Two screw bearings sit in an aluminium end block, and this piece must clamp their 32 mm outer rings against a shoulder without touching the inner rings, which are 20.5 mm across. Measured from the block's inner face on the screw's axis, the first bearing starts 7.5 mm deep; a 16 mm screw passes through, pockets on both sides leave 41 mm across, and four M4 screws on 29 x 26 mm hold the piece. Its other side carries a ring buffer with a 28 mm spigot, 3.5 mm long, which can strike with 11 kN towards the bearings, while the screw pulls up to 2 kN the opposite way; 600 are needed a year.

The plate has to hold bearings and a buffer within 7.5 mm, so little is left under the screw heads: 2.4 mm. That calls for steel, C45, milled from flat bar in two set-ups and blackened.

- **Outline:** 38.5 x 36 mm, which fits between the side pockets and takes the four screws in its corners.
- **Spigot:** a ring 31.9 mm outside, 27 inside and 0.8 high. It bears on the outer ring only and keeps the plate 0.8 mm off the inner one.
- **Screw hole:** 17 mm, 0.5 mm clear all round.
- **Buffer seat:** 27.6 mm, so the 28 mm spigot is squeezed in. A 28.2 mm undercut at the floor lets it swell and hold.
- **Counterbores:** 4.1 mm deep, so the M4 heads lie below the face.

The pull of 2 kN is 500 N on each screw. The blow goes through the plate into the bearings' outer rings.

CAD program (OpenSCAD, mm):

```openscad
// Bearing retainer: z = 0 is its buffer side, 0.2 deep from the end block's inner face, and z runs towards the bearings.

$fn = 96;

CLEAR = 4.5;  // M4
LEAD_IN = 0.5;
SMALL_LEAD_IN = 0.3;
FIXED_D = 32;
FIXED_DEPTH = 7.5;
ABUTMENT_D = 27;
RETAINER_W = 38.5;
RETAINER_B = 36;
RETAINER_T = 6.5;
RETAINER_R = 4.5;
RETAINER_HOLES = [29, 26];
RETAINER_BORE_D = 7.5;
RETAINER_BORE_DEPTH = 4.1;
RETAINER_HOLE_D = 17;
SPIGOT_L = 0.8;
SPIGOT_PLAY = 0.1;
RETAINER_DEPTH = FIXED_DEPTH - SPIGOT_L - RETAINER_T;
// across the nose and the spigot, which is pressed into its seat
BUFFER_END_D = 28;
BUFFER_SQUEEZE = 0.4;
// undercut that the buffer's end swells into, and the depth of the seat's floor from the end block's inner face
BARB_D = 28.2;
BARB_W = 1.5;
BUFFER_GRIP = 3.5;
BUFFER_SEAT_D = BUFFER_END_D - BUFFER_SQUEEZE;
DRIVE_BUFFER_DEPTH = BUFFER_GRIP;
eps = 0.01;


// The four corners of a rectangle about the origin.
function grid(size) =
    [for (c = [[-1, -1], [1, -1], [1, 1], [-1, 1]]) [c.x * size.x / 2, c.y * size.y / 2]];


// A tight bore with an undercut at its floor, up from z = 0.
module buffer_seat(depth) {
    r = BUFFER_SEAT_D / 2;
    rotate_extrude()
        polygon([
            [0, -eps],
            [r + LEAD_IN + eps, -eps],
            [r, LEAD_IN],
            [r, depth - BARB_W],
            [BARB_D / 2, depth - BARB_W],
            [BARB_D / 2, depth],
            [0, depth]
        ]);
}


// A clearance hole through the plate, with its counterbore up from z = 0.
module counterbore_hole() {
    translate([0, 0, -eps]) {
        cylinder(d = CLEAR, h = RETAINER_T + 2 * eps);
        cylinder(d = RETAINER_BORE_D, h = RETAINER_BORE_DEPTH + eps);
    }
}


// The spigot bears on the outer ring only.
module spigot() {
    r = (FIXED_D - SPIGOT_PLAY) / 2;
    top = RETAINER_T + SPIGOT_L;
    rotate_extrude()
        polygon([
            [ABUTMENT_D / 2, RETAINER_T - eps],
            [r, RETAINER_T - eps],
            [r, top - SMALL_LEAD_IN],
            [r - SMALL_LEAD_IN, top],
            [ABUTMENT_D / 2, top]
        ]);
}


module retainer() {
    difference() {
        union() {
            linear_extrude(RETAINER_T)
                offset(r = RETAINER_R)
                    square([RETAINER_W - 2 * RETAINER_R, RETAINER_B - 2 * RETAINER_R], center = true);
            spigot();
        }
        translate([0, 0, -eps])
            cylinder(d = RETAINER_HOLE_D, h = RETAINER_T + SPIGOT_L + 2 * eps);
        buffer_seat(DRIVE_BUFFER_DEPTH - RETAINER_DEPTH);
        for (p = grid(RETAINER_HOLES))
            translate(p)
                counterbore_hole();
    }
}

retainer();
```
